We need the part that ties a solar branch connector together: it holds four port housings and seals the live copper between them. Outdoors, -40 to 85 °C, IP67, 1000 V; 200,000 a year.

Measure x from the front face, where three housings enter at y = 0 and ±20.5 mm. The fourth enters from the back at x = 31.5, y = 0. Each has an 18 mm flange, 2 mm clear of your face, then a 12 mm round neck. Its ribbed PC tail goes 10 mm in, with a 12 mm locking rib 3.4 to 4.8 deep, and ends 9 mm across. Behind each tail is a copper head, 6.8 mm across and 5 long. A 1.5 mm copper plate lies at mid-height, x = 11 to 20.5, 50.4 wide; between the ports it starts at x = 14.5.

Cover all copper by at least 1.5 mm. Any port may be pulled with 80 N. Users fix the unit with M4 screws or 3.6 mm ties.

The copper and tails have to be enclosed without a leak path, so I injection mould the body round them in black PC V0, the tails' own resin, so that their ribs can fuse with it. The mould parts at mid-height and its steel shuts on the round necks.

Barrels 12.8 mm across leave 3 mm of plastic round the 6.8 mm heads. Four 18 mm collars, 5.5 mm long, match the flanges and surround the tails' locking ribs, which carry the pull. A 6 mm web joins the barrels and covers the plate by 2.25 mm above and below. The thinnest cover is about 1.65 mm, at the plate's outer ends.

Two 5 mm holes at x = 10 take ties, or screws on 7 mm spacers because the collars and the mating connectors stand below the web, and stay about 2 mm clear of the plate. They are drafted both ways from the mould line. Between the front collars the web is cored from below to a 2 mm wall, so no solid 6 mm lump is left there.

The model, in build123d:

```python
"""Body."""

from math import radians, tan
from build123d import *

LENGTH, PITCH = 104, 20.5
PORTS = (-PITCH, 0, PITCH)
DRAFT = 1
PORT_R = 9
FLANGE, GAP = 1.7, 2
TAIL_L, NECK_R, TAIL_GROOVE_R, STEM_R, TAIL_FLATS = 12, 6, 5, 4.5, 11  # keyed tail; its seam with the body is over 15 long
MELT_RIBS, MELT_RIB_H = (8.3, 9.7, 11.1), 0.6  # their thin crests fuse with the body and seal that seam
RECEPTACLE_L = 34
NOSE_L = 22.5
PLUG_L = 12
COLLAR_L, CONE_L = 5.5, 2.5
BARREL_R, BARREL_L, END_DRAFT, EDGE_R = 6.4, 23, 3, 0.8
WEB_X, WEB_T, WEB_BLEND = 1, 6, 2.5
HOLE_X, HOLE_D, HOLE_EDGE = 10, 5, 0.2  # for a cable tie, or an M4 screw on a spacer
CORING_X, CORING_L, CORING_W, CORING_WALL = 4.3, 3.8, 2.4, 2
BAR_W, BAR_T, BAR_CORNER, BAR_COVER = 6, 1.5, 0.5, 2.5
LUG_W, BED_DEPTH, BED_FLARE = 9.4, 1, 0.3  # a notch in the busbar centres each contact
HEAD_R, HEAD_L, LAP = 3.4, 5, 3
BODY_X = RECEPTACLE_L + GAP
PLUG_X = LENGTH - NOSE_L
BODY_L = PLUG_X - PLUG_L - GAP - BODY_X
BAR_X = BODY_X + BARREL_L - BAR_COVER - BAR_W / 2
PIN_X = RECEPTACLE_L + TAIL_L
SOCKET_X = PLUG_X - PLUG_L - TAIL_L
COLLARS = [*[Pos(0, y) for y in PORTS], Pos(BODY_L, 0) * Rot(0, 0, 180)]


def outline(*points, plane=Plane.XY):
    with BuildSketch(plane) as sketch:
        Polygon(*points, align=None)
    return sketch.sketch


def tail():
    """From the back of a housing's flange: neck, groove, locking rib with two flats against turning, and stem with melt ribs."""
    ribs = [(x + dx, STEM_R + h) for x in MELT_RIBS for dx, h in ((-0.35, 0), (-0.1, MELT_RIB_H), (0.1, MELT_RIB_H), (0.35, 0))]
    with BuildPart() as part:
        revolve(outline((0, 0), (0, NECK_R), (3.4, NECK_R), (3.6, TAIL_GROOVE_R), (5.2, TAIL_GROOVE_R), (5.4, NECK_R),
                        (6.8, NECK_R), (7.2, STEM_R), *ribs, (TAIL_L, STEM_R), (TAIL_L, 0)), Axis.X)
        with Locations(*[(6.5, s * (TAIL_FLATS / 2 + 1)) for s in (1, -1)]):
            Box(4, 2, 2 * NECK_R, mode=Mode.SUBTRACT)
    return part.part


def flange(x, way, length=FLANGE):
    """Half section of a flange or collar whose drafted face lies at x and looks along way."""
    return [(x - way * back, r) for back, r in ((length, PORT_R), (0.4, PORT_R), (0.15, PORT_R - 0.25), (0, NECK_R), (0, 0))]


def body_outside():
    """The body as its mould shapes it."""
    lean = PORT_R * tan(radians(END_DRAFT))
    with BuildPart() as body:
        # Outer barrels, their closed ends drafted from the mould line
        with BuildSketch(Plane.YZ.offset(COLLAR_L)):
            with GridLocations(2 * PITCH, 0, 2, 1):
                Circle(BARREL_R)
        extrude(amount=BARREL_L)
        extrude(outline((BARREL_L, 0), (BARREL_L - lean, -PORT_R), (BODY_L, -PORT_R), (BODY_L, PORT_R),
                        (BARREL_L - lean, PORT_R), plane=Plane.XZ), 2 * PITCH, both=True, mode=Mode.SUBTRACT)
        # Web, flush with those ends and blended into the plug's collar
        half = [(WEB_X, PITCH), (BARREL_L, PITCH), (BARREL_L, BARREL_R + 0.5), (BODY_L - 2, BARREL_R + 0.5)]
        with BuildSketch() as web:
            Polygon(*[(x, -y) for x, y in half], *half[::-1], align=None)
            fillet([v for v in web.vertices().group_by(Axis.X)[1] if abs(v.Y) < PITCH / 2], WEB_BLEND)
        extrude(amount=WEB_T / 2, both=True, taper=END_DRAFT)
        rim = body.edges().filter_by_position(Axis.X, BARREL_L - 1, BODY_L - 3)
        fillet([e for e in rim if abs(e.center().Z) > 0.1], EDGE_R)
        # Middle barrel and the four collars
        with BuildSketch(Plane.YZ.offset(COLLAR_L)):
            Circle(BARREL_R)
        extrude(amount=BODY_L - 2 * COLLAR_L)
        collar = outline((COLLAR_L + CONE_L, 0), (COLLAR_L + CONE_L, BARREL_R), *flange(0, -1, COLLAR_L))
        with Locations(*COLLARS):
            add(revolve(collar, Axis.X, mode=Mode.PRIVATE))
        # Mounting holes, drafted from the mould line, their rims broken
        rim_r, rim_z = HOLE_D / 2 + 0.1, WEB_T / 2 - HOLE_EDGE
        hole = outline((0, -rim_z - 1), (rim_r + 1, -rim_z - 1), (rim_r, -rim_z), (HOLE_D / 2, 0),
                       (rim_r, rim_z), (rim_r + 1, rim_z + 1), (0, rim_z + 1), plane=Plane.XZ)
        with Locations((HOLE_X, -PITCH / 2), (HOLE_X, PITCH / 2)):
            add(revolve(hole, Axis.Z, mode=Mode.PRIVATE), mode=Mode.SUBTRACT)
        # The web is cored from below between the collars
        with BuildSketch(Plane.XY.offset(WEB_T / 2 - CORING_WALL)):
            with Locations((CORING_X, -PITCH / 2), (CORING_X, PITCH / 2)):
                SlotOverall(CORING_L, CORING_W)
        extrude(amount=-WEB_T, taper=-DRAFT, mode=Mode.SUBTRACT)
    return body.part


def busbar_corners():
    """A spine behind the mounting holes, with a notched lug for each pin and a notch for the socket: x, y and radius."""
    def bed(floor, edge, y, way):
        mouth = HEAD_R + BED_FLARE
        return [(edge, y - way * mouth, BAR_CORNER), (floor, y - way * HEAD_R, 0),
                (floor, y + way * HEAD_R, 0), (edge, y + way * mouth, BAR_CORNER)]

    pin_bed, socket_bed = PIN_X + HEAD_L - LAP - BAR_X, SOCKET_X - HEAD_L + LAP - BAR_X
    front, corners = pin_bed - BED_DEPTH, bed(socket_bed, BAR_W / 2, 0, -1)
    for y in PORTS:
        left, right = [[(BAR_W / 2 if abs(side) > PITCH else -BAR_W / 2, side, 2 * BAR_CORNER), (front, side, BAR_CORNER)]
                       for side in (y - LUG_W / 2, y + LUG_W / 2)]
        corners += [*left, *bed(pin_bed, front, y, 1), *right[::-1]]
    return corners


def make_busbar():
    corners = busbar_corners()
    with BuildPart() as busbar:
        with BuildSketch() as plan:
            Polygon(*[(x, y) for x, y, _ in corners], align=None)
            for x, y, radius in corners:
                if radius:
                    fillet(plan.vertices().sort_by_distance((x, y, 0))[0], radius)
        extrude(amount=BAR_T / 2, both=True)
    return busbar.part


with BuildPart() as body:
    add(body_outside())
    # Room taken by the tails, the contacts' heads and the busbar
    for place in COLLARS:
        add(place * Pos(-GAP, 0) * tail(), mode=Mode.SUBTRACT)
        with Locations(place * Pos(TAIL_L - GAP + HEAD_L / 2, 0)):
            Cylinder(HEAD_R, HEAD_L, rotation=(0, 90, 0), mode=Mode.SUBTRACT)
    add(Pos(BAR_X - BODY_X, 0) * make_busbar(), mode=Mode.SUBTRACT)

result = body.part
```
